Each carbon brush of a small DC motor needs a holder that guides it to the commutator and brings it current. Distances are from the shaft's axis.

- Brush: 4 × 4 mm, its outer end at 11 mm when new. It may wear by 2.2 mm.
- Commutator: 9 mm across.
- Spring: 3.5 mm outside, 8 mm free length, pressing with about 1.3 N at 4.5 mm.
- The brush's copper pigtail leaves on the side away from the circuit board, at 9.8 mm when new, and is soldered to the holder at 15 mm.
- Circuit board: 1.2 mm thick, with two plated 1.3 mm holes 4.5 mm apart, at 10.5 mm. The board may serve as one wall.
- The motor's body has an inside radius of 17.5 mm.
- 1.9 A in work, 7.3 A for seconds.
- Needed: 100,000 a year.

Guide, spring seat and conductor can be one folded sheet. Brass C260 conducts, solders and bends well, and 0.3 mm is stiff enough for a 1.3 N spring. At 100,000 a year it is blanked and folded in one pass.

The back and two sides form a channel 4.2 mm wide, 0.2 mm more than the brush; the circuit board closes the fourth side. The channel starts at 6 mm, 1.5 mm clear of the commutator.

A flap, 2.8 mm wide, is folded up at 15.5 mm. It holds the spring at its 4.5 mm length, and its outer face stays 1.7 mm inside the motor's body. The sides end at 14.6 mm, short of the flap's bend, so the folds don't tear each other.

A slot in the back, 1.2 mm wide, runs from 7.6 to 9.8 mm between the centres of its round ends and lets the pigtail follow the brush through its 2.2 mm of wear. Two legs, 2 mm long, pass through the board and stand out 0.8 mm for soldering.

The part in CadQuery (millimetres):

```python
"""Brush cage. Its back lies on z = 0; the two sides with their legs and the spring's flap are folded up."""

import cadquery as cq

BRUSH_W = 4
BRUSH_PLAY = 0.2
CAGE_T, CAGE_BEND, CAGE_FROM, CAGE_TO, CAGE_FLAP_W, CAGE_FLAP_H = 0.3, 0.3, 6, 15.5, 2.8, 3.4
CAGE_SLOT = (7.6, 9.8)
CAGE_SLOT_W = 1.2
CAGE_LEG_AT = 10.5
CAGE_LEG_W = 1
CAGE_LEG_L = 2
CAGE_SIDE_TO = CAGE_TO - CAGE_BEND - 0.6
CAGE_IN = BRUSH_W + BRUSH_PLAY


def cage_legs():
    return [(side * (CAGE_IN + CAGE_T) / 2, pole * CAGE_LEG_AT) for pole in (1, -1) for side in (-1, 1)]


half, high, outer = CAGE_IN / 2 + CAGE_T, CAGE_T + CAGE_IN, CAGE_BEND + CAGE_T
cage = (
    cq.Workplane("XZ", origin=(0, CAGE_FROM, 0))
    .moveTo(-half, high)
    .lineTo(-half, outer)
    .tangentArcPoint((outer, -outer))
    .lineTo(half - outer, 0)
    .tangentArcPoint((outer, outer))
    .lineTo(half, high)
    .lineTo(half - CAGE_T, high)
    .lineTo(half - CAGE_T, outer)
    .tangentArcPoint((-CAGE_BEND, -CAGE_BEND))
    .lineTo(outer - half, CAGE_T)
    .tangentArcPoint((-CAGE_BEND, CAGE_BEND))
    .lineTo(CAGE_T - half, high)
    .close()
    .extrude(CAGE_FROM - CAGE_SIDE_TO)
)
legs = (
    cq.Workplane("XY", origin=(0, 0, high))
    .pushPoints(cage_legs()[:2])
    .box(CAGE_T, CAGE_LEG_W, CAGE_LEG_L, centered=(True, True, False))
)
flap = (
    cq.Workplane("YZ")
    .moveTo(CAGE_SIDE_TO, 0)
    .lineTo(CAGE_TO - CAGE_BEND, 0)
    .tangentArcPoint((outer, outer))
    .lineTo(CAGE_TO + CAGE_T, CAGE_T + CAGE_FLAP_H)
    .lineTo(CAGE_TO, CAGE_T + CAGE_FLAP_H)
    .lineTo(CAGE_TO, outer)
    .tangentArcPoint((-CAGE_BEND, -CAGE_BEND))
    .lineTo(CAGE_SIDE_TO, CAGE_T)
    .close()
    .extrude(CAGE_FLAP_W / 2, both=True)
)
# the brush's pigtail follows this slot as the brush wears
slot = (
    cq.Workplane("XY")
    .center(0, sum(CAGE_SLOT) / 2)
    .slot2D(CAGE_SLOT[1] - CAGE_SLOT[0] + CAGE_SLOT_W, CAGE_SLOT_W, 90)
    .extrude(CAGE_T)
)

result = cage.union(legs).union(flap).cut(slot)
```
